This pinion sits on the motor that rolls a robot's forearm and drives a gear of 53 teeth, module 1.5, whose axis is 60 mm away. Measured from the motor's face, the Ø19 shaft has a shoulder at 5 mm, ends at 35 mm and carries a 6 mm key but no thread in its end, while the gear's teeth stand from 23 to 38 mm. Motor and pinion slide together into a way of Ø49.5 that is 42 mm deep. The torque is up to 2.9 N m at up to 4,100 rpm, reversing all day in grease, and 150 are made a year.

From the centre distance, 2 × 60 / 1.5 − 53 = 27 teeth. Their tips are at Ø43.5, which leaves 3 mm all round in the way. The tooth force is only 2.9 / 0.02025 = 143 N, but the pitch line runs at 8.7 m/s and reverses all day, so I harden for wear: 16MnCr5, hobbed and case hardened, with the bore and then the flanks ground.

The teeth run from 22 to 39 mm and overlap the gear by 1 mm at each side. Behind them a hub of Ø34 reaches back to the shaft's shoulder. It is smaller than the tooth roots at Ø36.75, so the hob runs out over it freely. The keyway is broached right through and leaves 6 mm of steel under the teeth. With no thread in the shaft's end, an M5 set screw in the hub holds the pinion along the shaft. It stands a quarter turn from the key and presses on the round shaft.

CAD program (FreeCAD, mm):

```python
"""J4 pinion. The motor's face lies at z = 105 here, and its shaft points toward +z."""

import math
import FreeCAD as App
import Part
from FreeCAD import Vector

KEYWAY = (6, 2.8)  # DIN 6885: width, depth in the hub
LEAD_IN = 0.6  # chamfer of bores and spigots


def polar(radius, angle):
    return Vector(radius * math.cos(math.radians(angle)), radius * math.sin(math.radians(angle)), 0)


J4_PILOT = (70, 3)
J4_SHAFT = (19, 35)
BACKLASH = 0.03
J4_MODULE = 1.5
J4_PINION_TEETH = 27
J4_MOTOR_FACE = 105
J4_TEETH = (127, 143)
J4_PINION_HUB = 34
J4_SET_SCREW = (5, 116)  # size, level
J4_PINION_BACK = J4_MOTOR_FACE + J4_PILOT[1] + 2


def involute_gear(module, teeth):
    """A 20 degree spur gear with a tooth on +x; each flank is the arc through three points of its involute."""
    pitch, angle = module * teeth / 2, math.radians(20)
    base, root, tip = pitch * math.cos(angle), pitch - 1.25 * module, pitch + module
    half = module * (math.pi / 2 - BACKLASH) / 2 / pitch + math.tan(angle) - angle
    low, gap = max(base, pitch - 1.1 * module), 180 / teeth
    flank = [(r, math.degrees(half - math.tan(math.acos(base / r)) + math.acos(base / r))) for r in (low, pitch, tip)]
    edges = []
    for k in range(teeth):
        turn = 2 * gap * k
        arcs = [
            [polar(r, turn - a) for r, a in flank],
            [polar(tip, turn - flank[2][1]), polar(tip, turn), polar(tip, turn + flank[2][1])],
            [polar(r, turn + a) for r, a in flank[::-1]],
            [polar(low, turn + flank[0][1]), polar(root, turn + gap), polar(low, turn + 2 * gap - flank[0][1])],
        ]
        edges += [Part.Arc(*points).toShape() for points in arcs]
    return Part.Face(Part.Wire(edges))


top = J4_TEETH[1] + 1
bore = J4_SHAFT[0] / 2

hub = Part.makeCylinder(J4_PINION_HUB / 2, J4_TEETH[0] - J4_PINION_BACK, Vector(0, 0, J4_PINION_BACK))
gear = involute_gear(J4_MODULE, J4_PINION_TEETH).extrude(Vector(0, 0, top - J4_TEETH[0]))
gear.translate(Vector(0, 0, J4_TEETH[0]))
pinion = hub.fuse(gear).removeSplitter()
pinion = pinion.cut(Part.makeCylinder(bore, top - J4_PINION_BACK + 2, Vector(0, 0, J4_PINION_BACK - 1))).removeSplitter()

# Both ends of the bore and the back of the hub: the full circles on the end faces
rims = [e for e in pinion.Edges
        if len(e.Vertexes) == 1 and min(abs(e.CenterOfMass.z - z) for z in (J4_PINION_BACK, top)) < 0.01]
pinion = pinion.makeChamfer(LEAD_IN, rims)

width, depth = KEYWAY
pinion = pinion.cut(Part.makeBox(bore + depth, width, J4_SHAFT[1], Vector(0, -width / 2, J4_PINION_BACK)))

# The set screw's thread is plain
size, level = J4_SET_SCREW
inner = bore - 1
pinion = pinion.cut(Part.makeCylinder(size / 2, J4_PINION_HUB / 2 - inner + 1, Vector(0, -inner, level), Vector(0, -1, 0)))

result = pinion.removeSplitter()
Part.show(result)
```
